This cover closes a servo's gear side and carries the servo on its panel. Datum in mm: case centre, y toward the output, z from the base.

It sits on the case at z 24.4, plan 20.1 x 40.3, over a rim 0.7 high set 1.18 in. Panel face: z 27.8, grommets with 4.6 necks on 50 x 10, 55 over all. Four 2 mm tapping screws rise to z 31.6 at x ±7.7, y ±17.8.

At y 10.1: bearing 10 x 3 from z 35.8, 130 N; 6 mm shaft upward; 17.6 wheel to z 32.7. Its lug, 2.4 wide, reaches 7.3 out up to z 35.0, points along +y at mid travel, and must stop 94° each way at 0.64 N m.

Gears at y -0.9 (14.9 wide) and y -10.5 (16.3) end at z 35.5; their 1.5 pins end at z 37.3 and 36.7 and need support. A 14.6 x 9 label goes on top. 300,000 a year.

I mould it in PA6-GF30, parted at the ears' underside, with draft both ways from there. The skin is 1.1 mm, thinned to about 0.9 beside the output wheel, which keeps 0.3 mm of room at its tips.

The roof slopes 12° from the middle to the far end. At the outer pin it would be at z 35.7, below the pin's tip, so the label's frame is raised to z 38.2 and covers the socket. A round boss at the same height does this for the other pin.

The bearing is pressed by its outer ring, 0.01 mm tight, up to a shoulder. The lug meets its stops at a mean radius of 6.3 mm: 0.64 / 0.0063 = 102 N, so each 1.4 mm stop has a buttress behind it.

A closed grommet hole would leave only 0.2 mm of land within 55 mm, so the holes open to the ears' ends through 3 mm slots. The ears are 2.5 mm thick, each with a tapered rib between its holes.

CAD program (CadQuery, mm):

```python
"""Top cover."""

import math
import cadquery as cq

CASE_W, CASE_L, CASE_R = 20.5, 40.7, 1.1  # at the lower seam
DRAFT, SHORT_DRAFT = 0.5, 1.0
WALL = 1.1
LOWER_SEAM, UPPER_SEAM, SEAM_BREAK = 3.5, 24.4, 0.1
LEAD_IN = 0.25
ROOF_Z, ROOF_EDGE_R, BLEND_R = 37.7, 0.5, 0.25
SLOPE_Y, SLOPE_ANGLE, SLOPE_R = -1.0, 12, 15
BEVEL_Y = 17.5
PLATE_W, PLATE_Y, PLATE_Z, PLATE_R, PLATE_NOTCH_D, PLATE_EDGE_R = 17.2, 0.2, 38.1, 1.0, 6.2, 0.15
PAD_W, PAD_Y0, PAD_Y1, PAD_Z, PAD_R, PAD_EDGE_R = 17.6, -14.2, -1.5, 38.2, 0.9, 0.3
PAD_H, PAD_DRAFT, PAD_FRONT_ANGLE = 4.0, 5, 20
FRAME_W, FRAME_L, FRAME_DEPTH = 16.2, 10.7, 0.45
FRAME_Y = (PAD_Y0 + PAD_Y1) / 2
BUTTON_D, DIMPLE_D, DIMPLE_DEPTH = 4.2, 1.5, 0.08  # the round boss over the centre pin, level with the label's frame
BOSS_FOOT_D, BOSS_TOP_D, BOSS_Z, BOSS_EDGE_R = 13.6, 11.4, 39.7, 0.7
STEP_D, STEP_Z, SHAFT_HOLE_D = 9.8, 39.9, 6.6
TAB_Z, TAB_T, TAB_SPAN, TAB_R, TAB_EDGE_R = 27.8, 2.5, 54.5, 1.5, 0.15
MOUNT_X, MOUNT_Y, MOUNT_D, MOUNT_SLOT = 10.0, 50.0, 4.6, 3.0  # open holes for the rubber grommets of a standard servo bay
TAB_RIB_T, TAB_RIB_H, TAB_ROOT_R = 1.4, 2.5, 0.4
CEILING_Z = ROOF_Z - WALL
STAGE_2 = (0.3, 11, 53, 20)
STAGE_4 = (0.5, 10, 34, 25)
ADDENDUM = 0.9
SHIFT = 0.3  # plus on pinions, minus on wheels


def centres(stage):
    return stage[0] * (stage[1] + stage[2]) / 2


def wheel_tip(stage):
    return stage[0] * (stage[2] / 2 + ADDENDUM - SHIFT)


OUTPUT_Y = 10.1
CENTRE_Y = OUTPUT_Y - centres(STAGE_4)
OUTER_Y = CENTRE_Y - centres(STAGE_2)
TIP_ROOM, END_PLAY, WHEEL_GAP = 0.3, 0.1, 0.5
FACE_1, FACE_2, FACE_3, FACE_4 = 1.0, 1.8, 2.3, 4.9
GEAR_1_Z = 24.0  # the first wheel runs inside the locating rim, the second above it
GEAR_2_Z = GEAR_1_Z + FACE_1 + WHEEL_GAP
GEAR_3_Z = GEAR_2_Z + FACE_2 + WHEEL_GAP
OUTPUT_Z = GEAR_3_Z
WHEEL_3_Z = OUTPUT_Z + FACE_4 + WHEEL_GAP
TRAIN_TOP = WHEEL_3_Z + FACE_3
PIN_SOCKET_D = 1.52
PIN_BOSS_D = 3.5
CENTRE_PIN_L, CENTRE_PIN_Z, OUTER_PIN_L, OUTER_PIN_Z = 15, 22.3, 10, 26.7
PIN_SPARE = 0.2  # over each pin, whose length is good to 0.1
BEARING_D = 10
BEARING_W = 3
OUTER_RING_BORE = 8.8
SEAT_D = BEARING_D - 0.01
UPPER_BEARING_Z = 35.8
RING_RELIEF = 0.3
SPLINE_TOP = 44.1
LUG_W = 2.4
STOP_T = 1.4
STOP_FROM = 5.3
BUTTRESS_R, BUTTRESS_L, BUTTRESS_T = 6.6, 3.8, 1.2  # behind each stop, which takes 100 N at stall
STOP_ANGLE = 94
SCREW_X, SCREW_Y = 15.4, 35.6
SCREW_PILOT_D = 1.7
SCREW_BOSS_R = 2.0
SCREW_PILOT_TOPS = (32.7, 35.3)  # cored up to the roof, at the motor end and at the output end


def slope(degrees):
    return math.tan(math.radians(degrees))


def inset_at(z):
    """How far the drafted wall has come in from the lower seam."""
    return (z - LOWER_SEAM) * slope(DRAFT)


def drafted(width, length, radius, height, angle=DRAFT):
    """A block that runs up or down from the origin, with its sides drafted away from there."""
    plan = cq.Sketch().rect(width, length)
    if radius:
        plan = plan.vertices().fillet(radius).reset()
    block = cq.Workplane("XY").placeSketch(plan).extrude(abs(height), taper=angle)
    return block if height > 0 else block.rotate((0, 0, 0), (1, 0, 0), 180)


def corner_bosses(z, height, boss_r, angle):
    """A block round each case screw, which runs out into both walls and tapers away from z."""
    return (
        drafted(4 * boss_r, 4 * boss_r, boss_r, height, angle)
        .translate((SCREW_X / 2 + boss_r, SCREW_Y / 2 + boss_r, z))
        .mirror("YZ", union=True)
        .mirror("XZ", union=True)
    )


def post(at, d, height, angle=SHORT_DRAFT):
    """A drafted boss or hole, d across at its root; it hangs down if the height is negative."""
    x, y, z = at
    tip = d / 2 - abs(height) * slope(angle)
    if height > 0:
        return cq.Solid.makeCone(d / 2, tip, height, cq.Vector(x, y, z))
    return cq.Solid.makeCone(tip, d / 2, -height, cq.Vector(x, y, z + height))


def bore(at, d, depth):
    """A plain round hole that runs up from here."""
    return cq.Solid.makeCylinder(d / 2, depth, cq.Vector(*at))


def lead_in(at, d, size=LEAD_IN):
    """A chamfer at the mouth of a hole that runs up from here."""
    return cq.Solid.makeCone(d / 2 + size, d / 2 - size, 2 * size, cq.Vector(*at))


def bearing_seat(at, relief):
    """The seat of a bearing's outer ring, which runs up from here; its shoulder stands clear of the shield and the inner ring."""
    return (
        cq.Workplane(obj=bore(at, SEAT_D, BEARING_W))
        .union(bore(at, OUTER_RING_BORE, BEARING_W + relief))
        .union(lead_in(at, BEARING_D))
    )


def joint(body, *parts):
    """The edges of the body along which its parts meet."""
    def on_all(edge):
        middle = cq.Vertex.makeVertex(*edge.positionAt(0.5).toTuple())
        return all(part.val().distance(middle) < 0.01 for part in parts)

    return body.edges().filter(on_all)


def under_roof(below=0.0):
    """All that lies under the roof's slope and end bevel, or so far below them."""
    reach = CASE_L / 2 + 1
    return (
        cq.Workplane("YZ")
        .polyline([
            (-reach, 0), (reach, 0), (reach, ROOF_Z - (reach - BEVEL_Y) - 1.4 * below), (BEVEL_Y - 0.4 * below, ROOF_Z - below),
            (SLOPE_Y, ROOF_Z - below), (-reach, ROOF_Z - below - (reach + SLOPE_Y) * slope(SLOPE_ANGLE)),
        ])
        .close()
        .extrude(CASE_W, both=True)
        .edges(cq.selectors.NearestToPointSelector((0, SLOPE_Y, ROOF_Z - below)))
        .fillet(SLOPE_R)
    )


def cover_room(wall):
    """The room under the top cover's skin."""
    inset = inset_at(UPPER_SEAM) + wall
    under_pad = drafted(PAD_W + 0.8 - 2 * wall, -PAD_Y0 - wall / 4, PAD_R, ROOF_Z - wall - TAB_Z, SHORT_DRAFT)
    return (
        drafted(CASE_W - 2 * inset, CASE_L - 2 * inset, 0, ROOF_Z - UPPER_SEAM)
        .translate((0, 0, UPPER_SEAM))
        .intersect(under_roof(wall))
        .union(under_pad.translate((0, (PAD_Y0 + wall / 4) / 2, TAB_Z)))
    )


def tip_room(top):
    """The room round the output wheel, from the seam up to that height."""
    d = 2 * (wheel_tip(STAGE_4) + TIP_ROOM + (WHEEL_3_Z - UPPER_SEAM) * slope(DRAFT))
    return post((0, OUTPUT_Y, UPPER_SEAM), d, top - UPPER_SEAM, DRAFT)


def label_pad():
    """The raised frame for the label, and the round boss that runs out of its back."""
    spread = PAD_H * slope(PAD_DRAFT)
    front = (
        cq.Workplane("YZ")
        .polyline([
            (PAD_Y0, PAD_Z), (PAD_Y0 - PAD_H * slope(PAD_FRONT_ANGLE), PAD_Z - PAD_H),
            (PAD_Y0 - 2 * PAD_H, PAD_Z - PAD_H), (PAD_Y0 - 2 * PAD_H, PAD_Z),
        ])
        .close()
        .extrude(CASE_W, both=True)
    )
    return (
        drafted(PAD_W + 2 * spread, PAD_Y1 - PAD_Y0 + PAD_H + 2 * spread, 0, PAD_H, PAD_DRAFT)
        .translate((0, FRAME_Y - PAD_H / 2, PAD_Z - PAD_H))
        .cut(front)
        .edges().filter(lambda e: e.BoundingBox().zlen > PAD_H / 2)
        .fillet(PAD_R)
        .union(post((0, CENTRE_Y, PAD_Z - PAD_H), BUTTON_D + 2 * spread, PAD_H, PAD_DRAFT))
        .edges(cq.selectors.BoxSelector(
            (-BUTTON_D, PAD_Y1, PAD_Z - 0.75 * PAD_H), (BUTTON_D, CENTRE_Y - 0.1, PAD_Z - 0.25 * PAD_H)
        ))
        .fillet(BLEND_R)
        .faces(">Z").edges()
        .fillet(PAD_EDGE_R)
    )


def roof_plate():
    root, height = ROOF_Z - WALL / 2, PLATE_Z - ROOF_Z + WALL / 2
    beyond_bevel = (
        cq.Workplane("YZ")
        .polyline([(BEVEL_Y - 1, ROOF_Z + 1), (BEVEL_Y + 5, ROOF_Z - 5), (BEVEL_Y + 5, ROOF_Z + 1)])
        .close()
        .extrude(CASE_W, both=True)
    )
    return (
        drafted(PLATE_W, CASE_L / 2, PLATE_R, height, PAD_DRAFT)
        .translate((0, PLATE_Y + CASE_L / 4, root))
        .cut(post((0, CENTRE_Y, root), PLATE_NOTCH_D, height, -PAD_DRAFT))
        .faces(">Z").edges()
        .fillet(PLATE_EDGE_R)
        .cut(beyond_bevel)
    )


def tabs():
    """Both mounting tabs, with their open holes, their blends into the end walls and their ribs."""
    inset, top = inset_at(UPPER_SEAM), TAB_Z + TAB_T
    wall = CASE_L / 2 - inset - (TAB_T + 2 * TAB_ROOT_R) * slope(SHORT_DRAFT)
    root, tip = CASE_L / 2 - inset - WALL / 2, TAB_SPAN / 2 - 2 * TAB_EDGE_R
    mid = TAB_ROOT_R * (1 - math.sqrt(0.5))
    blends = (
        cq.Workplane("YZ")
        .moveTo(-wall - TAB_ROOT_R, top)
        .lineTo(wall + TAB_ROOT_R, top)
        .threePointArc((wall + mid, top + mid), (wall, top + TAB_ROOT_R))
        .lineTo(-wall, top + TAB_ROOT_R)
        .threePointArc((-wall - mid, top + mid), (-wall - TAB_ROOT_R, top))
        .close()
        .extrude(CASE_W / 2 - inset - CASE_R, both=True)
    )
    level = cq.Workplane("XY", origin=(0, 0, TAB_Z))
    holes = level.rarray(MOUNT_X, MOUNT_Y, 2, 2).circle(MOUNT_D / 2).extrude(TAB_T)
    slots = level.rarray(MOUNT_X, TAB_SPAN, 2, 2).rect(MOUNT_SLOT, TAB_SPAN - MOUNT_Y).extrude(TAB_T)
    ribs = (
        cq.Workplane("YZ")
        .polyline([(root, top), (tip, top), (root, top + TAB_RIB_H)])
        .close()
        .extrude(TAB_RIB_T / 2, both=True)
        .mirror("XZ", union=True)
    )
    return (
        drafted(CASE_W - 2 * inset, TAB_SPAN, TAB_R, TAB_T, SHORT_DRAFT)
        .translate((0, 0, TAB_Z))
        .faces(">Z").edges()
        .chamfer(TAB_EDGE_R)
        .union(blends)
        .cut(holes)
        .cut(slots)
        .union(ribs)
    )


def cover_fittings():
    """Screw bosses, pin bosses, bearing ring and stops that hang from the cover's ceiling."""
    top = CEILING_Z + WALL / 3
    fittings = corner_bosses(top, UPPER_SEAM - top, SCREW_BOSS_R + (top - UPPER_SEAM) * slope(DRAFT), DRAFT)
    fittings = fittings.cut(tip_room(ROOF_Z))
    for y in (CENTRE_Y, OUTER_Y):
        fittings = fittings.union(post((0, y, top), PIN_BOSS_D + 0.4, TRAIN_TOP + END_PLAY - top))
    fittings = fittings.union(post((0, OUTPUT_Y, top), BEARING_D + 2 * WALL, UPPER_BEARING_Z - top))
    for side in (-1, 1):
        buttress = drafted(BUTTRESS_L, BUTTRESS_T, 0, WHEEL_3_Z - top).translate((-side * (LUG_W + BUTTRESS_L) / 2, BUTTRESS_R, 0))
        stop = (
            drafted(STOP_T, CASE_W / 2, 0, WHEEL_3_Z - top)
            .translate((-side * (LUG_W + STOP_T) / 2, STOP_FROM + CASE_W / 4, 0))
            .union(buttress)
            .rotate((0, 0, 0), (0, 0, 1), side * STOP_ANGLE)
            .translate((0, OUTPUT_Y, top))
        )
        fittings = fittings.union(stop)
    return fittings.intersect(cover_room(WALL / 2))


inset = inset_at(UPPER_SEAM)
wall_y = CASE_L / 2 - inset

# Skin: drafted both ways from the underside of the tabs
skirt = drafted(CASE_W - 2 * inset, CASE_L - 2 * inset, CASE_R, UPPER_SEAM - TAB_Z).translate((0, 0, TAB_Z))
skin = (
    drafted(CASE_W - 2 * inset, CASE_L - 2 * inset, CASE_R, PAD_Z - TAB_Z, SHORT_DRAFT)
    .translate((0, 0, TAB_Z))
    .intersect(under_roof())
    .edges().filter(
        lambda e: e.BoundingBox().zmin > TAB_Z + TAB_T and (abs(e.Center().x) > 1 or abs(e.Center().y) > wall_y - 1)
    )
    .fillet(ROOF_EDGE_R)
    .union(skirt)
    .faces("<Z").edges()
    .chamfer(SEAM_BREAK)
)
pad = label_pad()
cover = joint(skin.union(pad), skin, pad).fillet(BLEND_R)
cover = cover.union(roof_plate())
cover = cover.cut(post((0, CENTRE_Y, PAD_Z), DIMPLE_D, -DIMPLE_DEPTH, 60))

# Frame for the label
frame = cq.Workplane("XY", origin=(0, FRAME_Y, PAD_Z - FRAME_DEPTH)).box(
    FRAME_W, FRAME_L, 2 * FRAME_DEPTH, centered=(True, True, False)
)
cover = cover.cut(frame)

# Shaft boss
boss = (
    cq.Workplane("XZ", origin=(0, OUTPUT_Y, 0))
    .polyline([
        (0, PLATE_Z), (BOSS_FOOT_D / 2, PLATE_Z), (BOSS_TOP_D / 2, BOSS_Z),
        (STEP_D / 2, BOSS_Z), (STEP_D / 2 - 0.1, STEP_Z), (0, STEP_Z),
    ])
    .close()
    .revolve(360, (0, 0, 0), (0, 1, 0))
    .edges(cq.selectors.RadiusNthSelector(-2))
    .fillet(BOSS_EDGE_R)
)
cover = cover.union(boss).union(tabs())

# Inside
cover = cover.cut(cover_room(WALL)).cut(tip_room(WHEEL_3_Z)).union(cover_fittings())
for end, top in zip((-1, 1), SCREW_PILOT_TOPS):
    for side in (-1, 1):
        at = (side * SCREW_X / 2, end * SCREW_Y / 2, UPPER_SEAM)
        cover = cover.cut(post(at, SCREW_PILOT_D + 0.05, top - UPPER_SEAM, DRAFT)).cut(lead_in(at, SCREW_PILOT_D))
for y, top in ((CENTRE_Y, CENTRE_PIN_Z + CENTRE_PIN_L), (OUTER_Y, OUTER_PIN_Z + OUTER_PIN_L)):
    at = (0, y, TRAIN_TOP + END_PLAY)
    cover = cover.cut(bore(at, PIN_SOCKET_D, top + PIN_SPARE - TRAIN_TOP - END_PLAY)).cut(lead_in(at, PIN_SOCKET_D, size=0.2))
at = (0, OUTPUT_Y, UPPER_BEARING_Z)
cover = cover.cut(bearing_seat(at, RING_RELIEF)).cut(bore(at, SHAFT_HOLE_D, SPLINE_TOP - UPPER_BEARING_Z))

result = cover
```
